The case holds the motor and gears of a walking toy. Datum: x from the toy's centre plane, y rearward from its seam, z from the ground; mm. Axes run along x, given as (y, z).

- Steel gear pins: 0.8 at (-3.89, 39.07) and (-0.69, 33.29), ending at x 3.1; 1.0 at (5.81, 34.44), ending at x 6.9. Their gears, 10.9 across, end at x -1.4, 0.6 and 4.7.
- Crank hub, 4.0, at (2.80, 41.20), with an 11.7 gear inside and a 9.6 disc outside from x 7.05.
- Motor can, 6.0 x 12, at (-6.47, 45.14), nose at x -3.8; it must not turn.
- A cover closes it at x -5.75, with two 1.7 x 6 tapping screws. Its blind seats keep the pins in, with 0.2 of end float, and steady the free ends of the 1.0 pin and of the 0.8 pin at (-0.69, 33.29).
- Two 0.6 leads are held at x 9.1, (-8.2, 37), ahead of a leg that reaches y -5.9. Elsewhere the leg runs from x 8.6. An arm's lever sweeps past from x 11.0.
- Room: y -10.8 to 12.8, z 26.0 to 50.1. It swings in about (2.8, 57).
- 50,000 a year.

Every gear centre depends on this piece, so it alone grips the pins and the motor, and it carries one end of the crank. It is ABS, moulded along the gear axes, which forms all the bores straight in the pull.

The pins press into blind holes of 0.79 and 0.99 mm, nominally 0.01 tight and 2.1 to 4.4 mm deep, in bosses 2.8 mm across. These bores are held to ±0.03 mm, so a pin may be anything from 0.04 tight to 0.02 loose. The press alone doesn't secure every pin: the cover's seats keep a loose one in, and until the cover is on, the case must lie with its open side up. The crank's bore is 4.12 mm, for free running.

The motor's socket fits the nose with 0.04 mm of play. Six undrafted ribs leave 5.93 mm and grip the can 0.07 tight along about 10 mm, which keeps it from turning without screws or glue.

The walls are 1.1 mm. Three corners have a radius of 2.4 mm; the lower rear one has 7.0, so that it clears the body as the case swings in. A lug with a closed eye of 1.4 mm holds both leads side by side, 0.6 mm ahead of the leg's reach. Steel comes through the wall from inside to form that eye, which saves a slide.

CAD program (CadQuery, mm):

```python
"""Gear case."""

import math
import cadquery as cq

RIB, THIN_RIB = 1.0, 0.9
FINE_DRAFT = 0.6  # ribs, bores and slots
CRUSH_RIB = 0.7  # round ribs in a bore, which a pushed-in peg flattens
CRUSH = 0.07  # by this much on the diameter
GAP = 0.2  # end float
LEAD_IN, FUNNEL = 0.3, 0.6
CRANK_Y = 2.8
CRANK_Z = 41.2
CRANK_HUB = 4.0
CRANK_PLAY = 0.12
BORE_SHIFT = 0.04  # toward the third gear, as the robot's weight lifts the shaft in its bores
MODULE = 0.3
LAST_MODULE = 0.4
PINION_TEETH, WHEEL_TEETH, OUTPUT_TEETH = 9, 35, 28
OUTPUT_FACE, THIRD_FACE, FACE = 3.4, 2.0, 1.3  # the teeth bear 120 N mm at the crank, or 60 N on a hip
FIRST_LAYER, LAYER_GAP = -5.5, 0.7
BEARINGS = (-66, 190, 119, 113)  # from each axis to the next
GEAR_PIN, GEAR_PIN_LONG, GEAR_PIN_X = 0.8, 10.0, -6.9
THIRD_PIN, THIRD_PIN_LONG, THIRD_PIN_X = 1.0, 12.0, -5.1
PIN_PRESS = 0.01
PIN_BOSS, PIN_BOSS_SHIFT, PIN_FLOOR = 2.8, 0.5, 0.8  # the long bosses stand off centre, away from the output gear
MOTOR_D = 6.0
MOTOR_PILOT, MOTOR_SOCKET, SOCKET_END = 0.04, 7.9, -3.4  # the socket holds the can right up to its nose, with this play there
CASE_HALF, CASE_WALL = 6.85, 1.1
CASE_FRONT, CASE_REAR, CASE_BOTTOM, CASE_TOP = -10.7, 12.7, 26.4, 49.9
CASE_CORNER, CASE_HEEL = 2.4, 7.0  # the large corner lets it swing into the shell
CASE_PILOT = 1.35
CASE_BOSS = 3.8
CASE_INNER = CASE_HALF - CASE_WALL
CASE_SCREWS = [(CASE_FRONT + CASE_CORNER, CASE_BOTTOM + CASE_CORNER), (CASE_REAR - CASE_CORNER, CASE_TOP - CASE_CORNER)]
LEAD_D = 0.6
LUG_EYE = 2 * LEAD_D + GAP  # both leads are threaded through it side by side
LUG_X, LUG_Y, LUG_Z, LUG_LONG = 9.1, -8.2, 37.0, 2.0  # where the gear case holds them clear of leg and lever


def step(at, length, angle):
    return at[0] + length * math.cos(math.radians(angle)), at[1] + length * math.sin(math.radians(angle))


AXES = [(CRANK_Y, CRANK_Z)]
for (module, teeth), bearing in zip([(LAST_MODULE, OUTPUT_TEETH)] + 3 * [(MODULE, WHEEL_TEETH)], BEARINGS):
    AXES.append(step(AXES[-1], module * (teeth + PINION_TEETH) / 2, bearing))
GEAR_X = [FIRST_LAYER]  # the back face of each wheel, in the same order
for face in (FACE, FACE, THIRD_FACE):
    GEAR_X = [GEAR_X[0] + face + LAYER_GAP] + GEAR_X
GEAR_LONG = FACE + LAYER_GAP + THIRD_FACE + GAP / 2  # each pinion spans the wheel that it drives
THIRD_LONG = THIRD_FACE + LAYER_GAP + OUTPUT_FACE + GAP / 2
CRANK_BORE = step(AXES[0], BORE_SHIFT, BEARINGS[0])


def at_x(x):
    """Workplane with (y, z) as seen from the left; it extrudes toward +x."""
    return cq.Workplane("YZ", origin=(x, 0, 0))


def post(x, places, d, length, taper=FINE_DRAFT):
    """Round bosses, pins or cored holes of diameter d on the plane at x."""
    return at_x(x).pushPoints(places).circle(d / 2).extrude(length, taper=taper)


def socket(x, places, d, depth, taper=0, lead_in=LEAD_IN):
    """Holes with a lead-in."""
    return post(x, places, d, depth, taper).union(post(x, places, d + lead_in, math.copysign(lead_in, depth), 30))


def crush_ribs(x, centre, d, count, start, length):
    """Ribs along a bore, which grip a peg of diameter d."""
    return (
        at_x(x)
        .center(*centre)
        .polarArray((d - CRUSH + CRUSH_RIB) / 2, start, 360, count)
        .circle(CRUSH_RIB / 2)
        .extrude(length)
    )


def block(x, across, up, length, taper=FINE_DRAFT):
    """A rib or slot that spans the two ranges on the plane at x."""
    return (
        at_x(x)
        .center(sum(across) / 2, sum(up) / 2)
        .rect(abs(across[1] - across[0]), abs(up[1] - up[0]))
        .extrude(length, taper=taper)
    )


def case_outline(inset=0.0):
    return (
        cq.Sketch()
        .push([((CASE_FRONT + CASE_REAR) / 2, (CASE_BOTTOM + CASE_TOP) / 2)])
        .rect(CASE_REAR - CASE_FRONT - 2 * inset, CASE_TOP - CASE_BOTTOM - 2 * inset)
        .reset()
        .vertices("<X or >Y")
        .fillet(CASE_CORNER - inset)
        .reset()
        .vertices(">X and <Y")
        .fillet(CASE_HEEL - inset)
        .reset()
    )


case = at_x(-CASE_INNER).placeSketch(case_outline()).extrude(CASE_INNER + CASE_HALF, taper=FINE_DRAFT)
case = case.cut(at_x(-CASE_INNER).placeSketch(case_outline(CASE_WALL)).extrude(2 * CASE_INNER, taper=FINE_DRAFT))
case = case.union(post(-CASE_INNER, CASE_SCREWS, CASE_BOSS, 2 * CASE_INNER, -FINE_DRAFT))
case = case.cut(socket(-CASE_INNER, CASE_SCREWS, CASE_PILOT, 2 * CASE_INNER - 2, FINE_DRAFT))

# a boss for each gear's pin, which is pressed in to the floor of its hole
for (y, z), x in zip(AXES[2:4], GEAR_X[2:]):
    end, away = x + GEAR_LONG + GAP / 2, math.degrees(math.atan2(z - CRANK_Z, y - CRANK_Y))
    case = case.union(post(end, [step((y, z), PIN_BOSS_SHIFT, away)], PIN_BOSS, CASE_INNER - end, -FINE_DRAFT))
    case = case.cut(socket(end, [(y, z)], GEAR_PIN - PIN_PRESS, GEAR_PIN_X + GEAR_PIN_LONG - end))
end, floor = GEAR_X[1] + THIRD_LONG + GAP / 2, THIRD_PIN_X + THIRD_PIN_LONG
case = case.union(post(end, [AXES[1]], PIN_BOSS, CASE_INNER - end, -FINE_DRAFT))
case = case.union(post(CASE_HALF, [AXES[1]], PIN_BOSS + GAP, floor + PIN_FLOOR - CASE_HALF, 15))
case = case.cut(socket(end, [AXES[1]], THIRD_PIN - PIN_PRESS, floor - end))

# the motor's socket, joined to the corner: it narrows to a pilot at the nose, and ribs grip the can from end to end
y, z = AXES[4]
case = case.union(
    block(
        SOCKET_END,
        (CASE_FRONT + CASE_WALL - GAP, y + 2),
        (z - 2, CASE_TOP - CASE_WALL + GAP),
        CASE_INNER - SOCKET_END,
        0,
    )
)
case = case.union(post(SOCKET_END, [AXES[4]], MOTOR_SOCKET, CASE_INNER - SOCKET_END + GAP, -FINE_DRAFT))
case = case.cut(post(SOCKET_END, [AXES[4]], MOTOR_D + MOTOR_PILOT, CASE_HALF - SOCKET_END, -FINE_DRAFT))
case = case.union(crush_ribs(SOCKET_END, AXES[4], MOTOR_D, 6, 30, CASE_HALF - SOCKET_END))
case = case.cut(post(CASE_HALF, [AXES[4]], MOTOR_D + FUNNEL, -FUNNEL, 30))
case = case.cut(socket(CASE_HALF, [CRANK_BORE], CRANK_HUB + CRANK_PLAY, -CASE_WALL))

# the lug for the leads, with a closed eye
case = case.union(
    block(
        CASE_HALF,
        (LUG_Y - LUG_EYE / 2 - RIB, LUG_Y + LUG_EYE / 2 + RIB),
        (LUG_Z - LUG_LONG / 2, LUG_Z + LUG_LONG / 2),
        LUG_X + LUG_EYE / 2 + THIN_RIB - CASE_HALF,
    )
)
# the steel that comes through the wall from inside to form the eye of the lug
case = case.cut(
    block(
        CASE_INNER,
        (LUG_Y - LUG_EYE / 2, LUG_Y + LUG_EYE / 2),
        (LUG_Z - LUG_LONG / 2 - GAP, LUG_Z + LUG_LONG / 2 + GAP),
        LUG_X + LUG_EYE / 2 - CASE_INNER,
    )
)

result = case
```
